- A shelf across the two crossbars of a drone's undercarriage. One side of the drone needs it for the pump, the other for a camera and a ground radar; stock only one part for both.
- Datum: the shelf's centre, y fore and aft, mm.
- Crossbar seats for M4 bolts at (±27, ±75).
- Pump: four M4 rubber feet, 52 apart in x and 56 in y, centred on y = −30. It weighs 0.65 kg.
- Camera mount on top: two M3 screws at (±12, −42).
- Radar underneath: two M3 screws at (±22, 26).
- Landings reach 2.5 g.
- Low down, in mud, spray and washing water.
- 200 a year.

The two sets of holes don't clash, so one plate can carry both patterns and each side simply leaves some holes empty. That keeps one drawing and one spare.

The pump at 2.5 g weighs 16 N. Its feet share that between y = −58 and y = −2, so over the 150 mm between crossbars it bends the plate by at most 0.37 N·m, at the feet nearer the middle. It is worst across the middle window, where 35 mm of width remains beside the pump's holes. In 2 mm sheet that gives about 16 MPa, so 6061 is ample.

The outline is 76 × 170 mm, which leaves 11 and 10 mm from the crossbar bolts to the edges. Two windows with 8 mm corners, 32 × 44 and 52 × 22, take out metal between the screw patterns. Laser cutting makes all of it in one pass, tumbling takes off the burrs, and anodising protects it.

The model, in build123d:

```python
"""Gear plate. One piece serves the pump and the sensors."""

from build123d import *

CLEAR = {3: 3.4, 4: 4.5, 5: 5.5}  # clearance holes, ISO 273 medium
PLATE_T = 2
LEG_Y = 75
GEAR_PLATE = (76, 170)
GEAR_BOLT_X = 27
PUMP_AT = (147, -30, 117)
PUMP_FEET = (52, 56)
CAMERA_Y, TERRAIN_Y, TERRAIN_HOLES = -42, 26, 44


def grid(pitch, centre=(0, 0)):
    return [(centre[0] + i * pitch[0] / 2, centre[1] + j * pitch[1] / 2) for i in (-1, 1) for j in (-1, 1)]


PUMP_MOUNTS = grid(PUMP_FEET, (0, PUMP_AT[1]))
CAMERA_SCREWS = [(-12, CAMERA_Y), (12, CAMERA_Y)]
TERRAIN_SCREWS = [(-TERRAIN_HOLES / 2, TERRAIN_Y), (TERRAIN_HOLES / 2, TERRAIN_Y)]

with BuildPart() as plate:
    with BuildSketch():
        RectangleRounded(*GEAR_PLATE, 8)
        with Locations((0, 54)):
            RectangleRounded(52, 22, 8, mode=Mode.SUBTRACT)
        with Locations((0, -4)):
            RectangleRounded(32, 44, 8, mode=Mode.SUBTRACT)
        for d, places in ((CLEAR[4], grid((2 * GEAR_BOLT_X, 2 * LEG_Y)) + PUMP_MOUNTS), (CLEAR[3], CAMERA_SCREWS + TERRAIN_SCREWS)):
            with Locations(*places):
                Circle(d / 2, mode=Mode.SUBTRACT)
    extrude(amount=PLATE_T)

result = plate.part
```
